Please design the anticlockwise propeller (seen from above) for a small indoor drone with four ducted rotors. Two go on each craft, so 100,000 a year.

Take the front face of the motor's can, on the shaft's axis, as datum. The shaft is 1 mm in diameter and stands 5 mm proud, plain and round. A fixed cover over the can reaches 0.6 mm above the datum. The duct's bore is 42 mm, and fixed struts come up to the datum near the duct wall. Above there is open air.

Each rotor carries about 8.4 g in a hover near 20,000 rpm, and should give 14.8 g at 26,700 rpm. The motor's torque peaks at 1.4 mN m. In a knock the duct can be pushed against the turning blades. Owners fit and remove the propeller by hand, without glue or screws.

Blades that may strike the duct must bend before they snap, so I mould the propeller in nylon, PA6. Three blades reach 40 mm, 1 mm short of the bore all round. Their angle falls from about 40 degrees near the hub to 17 degrees at 17 mm radius, because the outer blade moves faster. They thin from 1 mm near the hub to 0.7 mm. Spin is no threat: at 56 m/s tip speed, root stress is about 1130 x 56² / 2 = 1.8 MPa.

The hub starts 0.4 mm above the cover and takes 4 mm of shaft. Three flat lands, 0.92 mm across for the 1 mm shaft, are crushed as it goes on, and the flutes between them let air out. They must pass 1.4 mN m / 0.5 mm = 2.8 N at the shaft's surface; slip is to be tested. A ring cored from below leaves 0.6 mm walls in the stem, so the lower hub doesn't sink. The small flat on the tip is where the sprue is clipped.

The model, in FreeCAD:

```python
"""Propeller CCW. The shaft's axis is z, and the datum, the front face of the motor's can, lies at z = MOTOR_TOP = 18.3."""

import math
import FreeCAD as App
import Part
from FreeCAD import Vector

DRAFT = 0.7
LEAN = math.tan(math.radians(DRAFT))
LEAD_IN = 0.3
POD_FLOOR = 2.3
MOTOR_L = 16
SHAFT_OUT = 5
MOTOR_TOP = POD_FLOOR + MOTOR_L
PROP_D, BLADES = 40, 3
HUB_BOTTOM, HUB_WAIST, HUB_EQUATOR, HUB_TOP = 19.3, 22.4, 23.8, 27.5
HUB_D, STEM_D, STEM_TOP_D = 5.8, 5.2, 5.3
HUB_TIP = HUB_TOP - 0.2  # the sprue is clipped off here, and leaves a small flat
HUB_BORE, HUB_BOSS, HUB_ROOM, HUB_ROOM_TOP = 1.1, 2.3, 4, 24.4
HUB_LANDS, HUB_GRIP, HUB_RAMP = 3, 0.92, 1  # flat lands in the bore, which the shaft crushes
BLADE_ROWS = [  # radius, leading edge y z, trailing edge y z, thickness, camber
    (1.5, 1.2, 23.7, -1.7, 20.6, 1.2, 0.05),
    (4.0, 1.9, 23.9, -2.7, 20.1, 1.0, 0.2),
    (7.0, 2.5, 23.5, -3.4, 20.1, 0.85, 0.25),
    (10.0, 2.6, 23.0, -3.6, 20.2, 0.75, 0.25),
    (13.5, 2.2, 22.3, -3.5, 20.2, 0.7, 0.2),
    (17.0, 1.5, 21.7, -3.2, 20.3, 0.7, 0.15),
    (20.5, 0.6, 21.3, -2.6, 20.6, 0.7, 0.1)]
BLADE_EDGE = 0.45  # land at both edges
ROOT_PAST = 0.02  # share of the chord by which the hub's head overlaps a blade's root

ORIGIN, AXIS = Vector(0, 0, 0), Vector(0, 0, 1)


def polygon(profile, y=0):
    """A face through (x, z) corners, square to the y axis."""
    points = [Vector(x, y, z) for x, z in profile]
    return Part.Face(Part.makePolygon(points + points[:1]))


def turned(*profile):
    """A solid of revolution about z through (radius, z) corners."""
    return polygon(profile).revolve(ORIGIN, AXIS, 360)


def around(shape, count):
    """Copies of a shape, evenly spaced about z."""
    return [shape.rotated(ORIGIN, AXIS, k * 360 / count) for k in range(count)]


def spline(points):
    """A smooth edge through evenly weighted points."""
    curve = Part.BSplineCurve()
    curve.interpolate(Points=points, Parameters=[float(k) for k in range(len(points))])
    return curve.toShape()


def camber_line(row, t, lift=0.0):
    """The point of a blade section at t, from the trailing edge (0) to the leading edge (1)."""
    r, lead_y, lead_z, trail_y, trail_z, _, camber = row
    return Vector(r, trail_y + t * (lead_y - trail_y), trail_z + t * (lead_z - trail_z) + 4 * camber * t * (1 - t) + lift)


def blade():
    """One blade along +x, for an anticlockwise propeller."""
    wires = []
    for row in BLADE_ROWS:
        steep = math.hypot(1, (row[2] - row[4]) / (row[1] - row[3]))
        halves = [steep * thick / 2 for thick in (BLADE_EDGE, 0.9 * row[5], row[5], 0.98 * row[5], BLADE_EDGE)]
        upper, lower = ([camber_line(row, k / 4, way * h) for k, h in enumerate(halves)] for way in (1, -1))
        wires.append(Part.Wire([spline(upper), Part.makeLine(upper[-1], lower[-1]),
                                spline(lower[::-1]), Part.makeLine(lower[0], upper[0])]))
    # The cylinder's seam is turned away from the blade's tip
    disc = Part.makeCylinder(PROP_D / 2, HUB_TOP).rotated(ORIGIN, AXIS, 180)
    return Part.makeLoft(wires, True, False, False, 8).common(disc)


def beside_blade(level, past=0.0):
    """What lies between a blade's middle surface and a level above or below it, reaching past both edges by a share of the chord."""
    wires = []
    for row in BLADE_ROWS:
        line = [camber_line(row, -past + (1 + 2 * past) * k / 4) for k in range(5)]
        corners = [line[-1], Vector(row[0], line[-1].y, level), Vector(row[0], line[0].y, level), line[0]]
        wires.append(Part.Wire([spline(line)] + [Part.makeLine(a, b) for a, b in zip(corners, corners[1:])]))
    return Part.makeLoft(wires, True, False, False, 8)


def hub_hollow():
    """The ring that is cored out round the boss, and the bore for the shaft: three lands grip, and the flutes between them let the air out."""
    lean, stop, r = (HUB_ROOM_TOP - HUB_BOTTOM) * LEAN * 0.8, MOTOR_TOP + SHAFT_OUT, HUB_BORE / 2
    ring = turned((HUB_BOSS / 2, HUB_BOTTOM), (HUB_ROOM / 2, HUB_BOTTOM), (HUB_ROOM / 2 - lean, HUB_ROOM_TOP), (HUB_BOSS / 2 + lean, HUB_ROOM_TOP))
    land = polygon([(r + 0.02, HUB_BOTTOM + LEAD_IN), (HUB_BORE, HUB_BOTTOM + LEAD_IN), (HUB_BORE, stop),
                    (HUB_GRIP / 2, stop), (HUB_GRIP / 2, HUB_BOTTOM + HUB_RAMP)], -r).extrude(Vector(0, 2 * r, 0))
    bore = turned((0, HUB_BOTTOM), (r + LEAD_IN / 3, HUB_BOTTOM), (r, HUB_BOTTOM + LEAD_IN), (r, stop), (0, stop))
    return [ring, bore.cut(around(land, HUB_LANDS))]


def make_propeller_ccw():
    corners = [Vector(0, 0, HUB_TOP), Vector(0, 0, HUB_BOTTOM), Vector(HUB_D / 2, 0, HUB_BOTTOM), Vector(HUB_D / 2, 0, HUB_EQUATOR)]
    dome = Part.BezierCurve()
    dome.setPoles([corners[-1], Vector(HUB_D / 2, 0, HUB_EQUATOR + 1.7), Vector(HUB_D / 4, 0, HUB_TOP), corners[0]])
    profile = Part.Face(Part.Wire([Part.makeLine(a, b) for a, b in zip(corners, corners[1:])] + [dome.toShape()]))
    sprue = Part.makeBox(HUB_D, 2, 1, Vector(-HUB_D / 2, -1, HUB_TIP))
    head = profile.cut(sprue).Faces[0].revolve(ORIGIN, AXIS, 360)
    head = head.rotated(ORIGIN, AXIS, 18)  # the seam is buried in a blade

    # The room round the stem, with its upper cone carried on past the head's side
    waist = turned((STEM_D / 2, HUB_BOTTOM), (HUB_D, HUB_BOTTOM), (HUB_D, HUB_WAIST + 0.8),
                   (HUB_D - STEM_TOP_D / 2, HUB_WAIST + 0.8), (STEM_TOP_D / 2, HUB_WAIST))
    # Over each blade's root the head runs on down to the blade, so that no steel is caught between the two
    root = beside_blade(HUB_TOP, ROOT_PAST)
    hub = head.cut(waist.cut(around(root, BLADES)))

    propeller = hub.fuse(around(blade(), BLADES)).removeSplitter()
    return propeller.cut(hub_hollow())


result = make_propeller_ccw()
Part.show(result)
```
